- Bridges the open seam at a robot's elbow, so that the rubber band over it neither sinks in nor drags.
- Datum: the elbow's port face. A flange 119 mm across and 5.5 thick lies on it and is fast to it.
- The joint's housing begins 12 mm from the datum and turns against the flange by up to 175° either way, at 150°/s.
- Between flange and housing stand ten screw heads on a 107 circle. They must be reachable after the cover is removed.
- The band is 11.4 wide and 2 thick, 120 inside when free, and may stand no further out than the housing, which is 126 across.
- The parts on both sides are wider than the flange, and the joint is already closed when this piece is fitted.
- Dust and splashes; no grease. 200 are needed yearly.

A closed ring could never get past the wider parts on either side, so this one is split, with a gap of about 2 mm, and springs over the flange. At 1 mm thick, even pulling it straight strains it only 0.5 / 60 = 0.8%, which acetal recovers from. Acetal also slides dry where it touches the turning housing.

It is 119 mm inside, to sit on the flange's edge, and 121 outside, which stretches the band by 1 mm so that it grips. The band then ends at 125, just inside the housing's 126.

The width is 11.2 mm, from 0.2 to 11.4 above the port. That leaves 0.6 mm to the housing, and the flange's 5.5 mm edge supports about half of it.

At this number a mould isn't needed. A strip is cut from sheet and rolled hot to its radius. To reach the screws, a fitter takes off band and ring by hand.

The part in FreeCAD (millimetres):

```python
"""Medium seam ring."""

import FreeCAD as App
import Part
from FreeCAD import Vector
from math import degrees

r = 62
seam = 12
BAND_ROOM = 2.5
RING_T = 1
disc_r = r - BAND_ROOM


def ring(r_in, r_out, z0, z1):
    """Half the section of a ring, in the XZ plane."""
    corners = [(r_in, z0), (r_out, z0), (r_out, z1), (r_in, z1), (r_in, z0)]
    return Part.Face(Part.makePolygon([Vector(x, 0, z) for x, z in corners]))


seam_ring_arc = 360 - round(degrees(2 / disc_r), 1)

piece = ring(disc_r, disc_r + RING_T, 0.2, seam - 0.6).revolve(Vector(0, 0, 0), Vector(0, 0, 1), seam_ring_arc)

result = piece
Part.show(result)
```
